- At the tip of a robot's wrist, this part clamps the last reducer to the wrist housing and covers its bare steel case.
- Datum: the housing's front face, 70 across.
- Reducer case: 62 across and 16.5 long, then a fixed nose of 49.5 that continues to 23.5.
- Six M3 screws on a 56 circle, the first 30 degrees from the wrist's zero line. They pass through the case into the housing.
- The rotating tool flange, 63 across, begins at 24.5. Its zero mark needs a fixed partner on the zero line.
- Reducer torque: 23 N m at peak.
- Seen and touched by users, and knocked by workpieces.
- Quantity: 200 a year.

I make it a sleeve with an inward lip, turned from 6061 bar, parted off and drilled. The sleeve is 70 outside to continue the housing's line and 62.1 inside to slip over the case. That leaves a wall of about 4 mm against knocks.

The lip is 2.5 thick and lies between the screw heads and the case, so the same six screws hold ring and reducer. To hold 23 N m by friction, each needs 23/(6 × 0.028 × 0.15) = 0.9 kN, which an M3 can give.

The ring starts 0.3 off the housing, so the clamping force goes through the case and not the sleeve. It ends at 19, well short of the turning flange. The outer edge tapers from 70 to 64 over the last 5 mm, and a groove 1.5 wide marks zero.

CAD program (CadQuery, mm):

```python
"""Nose ring. z is the distance from the wrist centre toward the tool: the housing's front face lies at z = 36."""

import cadquery as cq

CLEARANCE = {3: 3.4, 4: 4.5, 5: 5.5, 6: 6.6, 8: 9, 10: 11, 12: 13.5, 16: 18}  # ISO 273 medium
ZERO_MARK = 1.5

# the flat strain wave unit of J6, size 17
J6_OUTER = 62
J6_LONG = 16.5  # of the case at that diameter
J6_NOSE = 49.5
J6_CASE_RING = 56

NOSE_R = 35
NOSE_FACE = 36
NOSE_RING_FROM, NOSE_LIP, NOSE_RING_TO = NOSE_FACE + 0.3, NOSE_FACE + J6_LONG, 55  # it sheathes the case of J6, and its lip lies under the screws
NOSE_RING = [(J6_OUTER + 1.1, NOSE_RING_FROM), (2 * NOSE_R, NOSE_RING_FROM), (2 * NOSE_R, NOSE_RING_TO - 5), (2 * NOSE_R - 6, NOSE_RING_TO), (J6_NOSE + 0.5, NOSE_RING_TO),
             (J6_NOSE + 0.5, NOSE_LIP), (J6_OUTER + 0.1, NOSE_LIP), (J6_OUTER + 0.1, NOSE_RING_FROM + 0.5)]

top = cq.Workplane("XY", origin=(0, 0, NOSE_RING_TO))

nose = (
    cq.Workplane("XZ")
    .polyline([(d / 2, z) for d, z in NOSE_RING])
    .close()
    .revolve(360, (0, 0, 0), (0, 1, 0))
)

screw_holes = (
    top.polarArray(J6_CASE_RING / 2, 30, 360, 6)
    .circle(CLEARANCE[3] / 2)
    .extrude(NOSE_LIP - NOSE_RING_TO)
)

# a round-ended slot from 5 inside the rim to 2 outside it
nose_mark = (
    top.center(1.5 - NOSE_R, 0)
    .slot2D(7 + ZERO_MARK, ZERO_MARK)
    .extrude(-1)
)

result = nose.cut(screw_holes).cut(nose_mark)
```
